A wheeled gas cart has a flat top panel of 1.5 mm steel sheet, and a 20 kg instrument stands on it. The panel needs stiffening from below along two lines.

Datum: middle of the panel's underside, y from front to rear.

- The two lines run along y at x = -145 and +145.
- The instrument's four rubber feet stand at x = -146 and +154, y = -100 and +190.
- The panel rests on battens at front and rear. Their inner faces are at y = ±250, and the stiffener must stay between them.
- Free height below the panel: 30 mm.
- Load: 100 N on each line. Sag under 0.5 mm.
- Joined to the panel for good before painting.
- Indoor laboratory air.
- 80 a year.

The flat panel has little stiffness of its own, so the stiffener needs depth, and it needs flat faces to weld to. A hat section gives both from one strip of 1.5 mm DC01: laser-cut, four folds, no tool to pay for.

The hat is 16 mm high and 36 mm wide inside, with a 15 mm lap on each side for spot welds. Its second moment of area is about 5,900 mm⁴. Even with the whole 100 N at the middle of a 500 mm span, it bends FL³/48EI = 0.2 mm. The feet's middles lie within 9 mm of its centre line, so the weight comes down between its two webs.

It is 496 mm long, which leaves 2 mm to the batten at each end. The open ends let the wash before painting drain out. Powder reaches only a few centimetres into the hollow, and the middle stays bare steel, which will do in indoor air. Steel like the panel's welds without trouble and takes the same coat.

The model, in build123d:

```python
"""Cart rib, drawn along X about its middle, with its laps on z = 0 and its crown up. Under the panel it is turned over and runs along the brief's y."""

from build123d import *

ADD = Mode.ADD


def pm(size, middle=0):
    return middle - size, middle + size


SHEET = 1.5
RIB_W = 36
RIB_H = 16
RIB_LAP = 15
CUBE = 600
BAR = 30
SPAN = CUBE - 2 * BAR
BATTEN_W = 20
CART_RIB_L = SPAN - 2 * BATTEN_W - 4
PLANES = {"X": Plane.YZ, "Y": Plane.XZ, "Z": Plane.XY}


def plane_of(axis):
    return PLANES[axis] if isinstance(axis, str) else Plane(axis)


def outline(corners):
    """A polygon; a third number rounds that corner, or chamfers it if negative."""
    with BuildSketch() as sketch:
        Polygon(*[corner[:2] for corner in corners], align=None)
        for x, y, size in (corner for corner in corners if len(corner) == 3):
            (fillet if size > 0 else chamfer)(sketch.vertices().sort_by_distance((x, y, 0))[0], abs(size))
    return sketch.sketch


def pad(sketch, start, end, axis="Z", mode=ADD):
    plane = plane_of(axis)
    low = -max(start, end) if plane is PLANES["Y"] else min(start, end)
    extrude(plane.offset(low) * sketch, abs(end - start), dir=plane.z_dir, mode=mode)


def prism(corners, start, end, axis="Z", mode=ADD):
    pad(outline(corners), start, end, axis, mode)


def folded(line, t, start, end, axis="Z"):
    """Sheet folded along a line, with the metal on its left and an inside radius of one thickness."""
    points = [Vector(*point) for point in line]
    ways = [(b - a).normalized() for a, b in zip(points, points[1:])]
    lefts = [Vector(-way.Y, way.X) for way in ways]
    near, far = [], []
    for point, before, after in zip(points, lefts[:1] + lefts, lefts + lefts[-1:]):
        across, turn = point + (before + after) * (t / (1 + before.dot(after))), before.cross(after).Z
        radii = ((), ()) if abs(turn) < 1e-9 else ((2 * t,), (t,)) if turn > 0 else ((t,), (2 * t,))
        near.append((point.X, point.Y, *radii[0]))
        far.append((across.X, across.Y, *radii[1]))
    prism(near + far[::-1], start, end, axis)


def hat(width, height, lap, t, length):
    """A hat section along X that stands on its two laps."""
    half, crown = width / 2, height - t
    folded([(-half - lap, 0), (-half, 0), (-half, crown), (half, crown), (half, 0), (half + lap, 0)], t, *pm(length / 2), "X")


length = CART_RIB_L

with BuildPart() as rib:
    hat(RIB_W, RIB_H, RIB_LAP, SHEET, length)

result = rib.part
```
